This plate closes the belly of a small quadcopter, carries its electronics and sheds 2.5 W from a speed controller, in air up to 40 °C. From the hull's flat underside, on the centre line with y toward the tail from the opening's middle, it covers a 44 x 92 mm opening with screws on 28 x 99 mm; above it sit the 30 mm square controller at y -28 with M2 screws on 20 x 20 mm, and two boards on M2 spacers, on 36 x 35 mm at y -24 and 36 x 39 mm at y 22. Three 7.8 mm lenses look down at y 4, 18 and 32, the landing gear's frame leaves a 52 x 108 mm window 5.5 mm deep, and 150 plates are needed a year.

Being lid, chassis and cooler at once calls for metal, and at 150 a year I mill it from 6061-T6 plate. It is 50 x 107 mm and 2 mm thick, which laps the opening all round and drops into the gear's window with 0.5 mm to spare at each end.

Ten ribs, 1 mm thick, 3 mm deep and 80 mm long, raise the lower surface from about 5,300 to 10,100 mm². At 10 W/m²K, 2.5 W then warms it by about 25 K at best, since still air moves little in the 3 mm gaps; the bare plate would reach 47 K. The rib tips end 5 mm down, inside the frame's depth.

The ribs leave the middle 15 mm free for three 8 mm lens holes, and their spacing lets every M2 hole pass clear of them. They stop short of the corner screws. Under the controller a 28 mm square pad rises 2 mm, which meets its thermal pad and gives its screws 4 mm of thread.

The model, in OpenSCAD:

```openscad
// Heat sink.

$fn = 96;
eps = 0.01;

SINK = [50, 107];
SINK_R = 3;
SINK_SCREWS = [28, 99];
SINK_FINS = [8, 12, 16, 20, 24];
SINK_T = 2;
SINK_RIB = [1, 80, 3];
SINK_PAD = [28, 28, 2, -28];
SPEED_HOLES = [20, 20];
DOWN_EYES = [4, 18, 32];
DRIVE_HOLES = [36, 35];
DRIVE_Y = -24;
FLIGHT_HOLES = [36, 39];
FLIGHT_Y = 22;
SIDES = [1, -1];  // the aircraft's left (+x), then its right

function grid(size, y = 0) =
    [for (a = SIDES, b = SIDES) [a * size[0] / 2, y + b * size[1] / 2]];

SPACER_AT = concat(grid(DRIVE_HOLES, DRIVE_Y), grid(FLIGHT_HOLES, FLIGHT_Y));
SPEED_SCREW_AT = grid(SPEED_HOLES, SINK_PAD[3]);

// Holes of diameter d, from z0 to z1, open at both ends.
module holes(d, z0, z1, spots) {
    for (p = spots)
        translate([p[0], p[1], z0 - eps])
            cylinder(d = d, h = z1 - z0 + 2 * eps);
}

// A pad of w x h, from z0 to z1.
module pad(w, h, z0, z1, x = 0, y = 0) {
    translate([x - w / 2, y - h / 2, z0])
        cube([w, h, z1 - z0]);
}

// The belly plate; z = 0 is its face on the hull.
module heat_sink() {
    difference() {
        union() {
            translate([0, 0, -SINK_T])
                linear_extrude(SINK_T)
                    offset(r = SINK_R)
                        square([SINK[0] - 2 * SINK_R, SINK[1] - 2 * SINK_R], center = true);
            for (x = SINK_FINS, side = SIDES)
                pad(SINK_RIB[0], SINK_RIB[1], -SINK_T - SINK_RIB[2], -SINK_T + eps, x = side * x);
            pad(SINK_PAD[0], SINK_PAD[1], -eps, SINK_PAD[2], y = SINK_PAD[3]);
        }
        holes(2.5, -SINK_T, 0, grid(SINK_SCREWS));
        holes(2, -SINK_T, SINK_PAD[2], concat(SPACER_AT, SPEED_SCREW_AT));
        holes(8, -SINK_T, 0, [for (y = DOWN_EYES) [0, y]]);
    }
}

heat_sink();
```
